A small delivery robot steers both front wheels with one servo under its deck. This part carries the servo's turn to two track rods.

Datum: the servo's axis, with y pointing to the robot's rear.
- The servo's output is a flat face 24 mm across, with two M4 threads at x = ±8, y = 0.
- The rods' inner ball joints sit at x = ±9, y = -34. Each stands on an 8 mm post with an M4 screw through it; the ball's centre is 16 mm above the part's upper face.
- The rods pull along x. The servo's overload clutch slips at 8 N m.
- It swings 24° each way.
- Road spray and salt reach it.
- 200 a year.

At 8 N m and 34 mm from the axis, the rods pull with 8 / 0.034 = 235 N. Their balls stand 16 mm above the part, so the pull also twists it: 235 N x 17.5 mm = 4.1 N m about mid-thickness.

A flat plate will do. I laser-cut it from 3 mm stainless 304, which needs no coating against salt. The waist is 30 mm wide, so the twist gives 3 x 4,100 / (30 x 9) = 46 MPa. At full lock one rod's lever is a fifth shorter and its pull a quarter higher, which is still far below yield. The plate widens to 32 mm at the balls.

The two servo holes are 4.5 mm and the two ball holes 4.1 mm. All corners have a radius of 5 mm.

CAD program (build123d, mm):

```python
"""Servo lever. From the servo's axis"""

from build123d import *

LEVER_T = 3
STEER_BALL, SERVO_BALL, SERVO_Y = (143, 38), 9, 72
SERVO_HORN_PITCH = 16
CLEAR = {2: 2.4, 3: 3.4, 4: 4.5, 5: 5.5, 6: 6.6}
DOWN = (Align.CENTER, Align.CENTER, Align.MAX)


def drill(places, d, depth):
    with Locations(*places):
        Cylinder(d / 2, depth, align=DOWN, mode=Mode.SUBTRACT)


def mirrored(half):
    """A whole outline from its points at x > 0."""
    return [*half, *[(-x, y) for x, y in reversed(half)]]


reach = STEER_BALL[1] - SERVO_Y
with BuildPart() as lever:
    with BuildSketch() as outline:
        Polygon(*mirrored([(SERVO_BALL + 7, reach - 7), (SERVO_BALL + 7, reach + 7), (15, -12), (15, 8)]), align=None)
        fillet(outline.vertices(), 5)
    extrude(amount=LEVER_T)
    drill([(s * SERVO_HORN_PITCH / 2, 0, LEVER_T) for s in (-1, 1)], CLEAR[4], LEVER_T)
    drill([(s * SERVO_BALL, reach, LEVER_T) for s in (-1, 1)], 4.1, LEVER_T)

result = lever.part
```
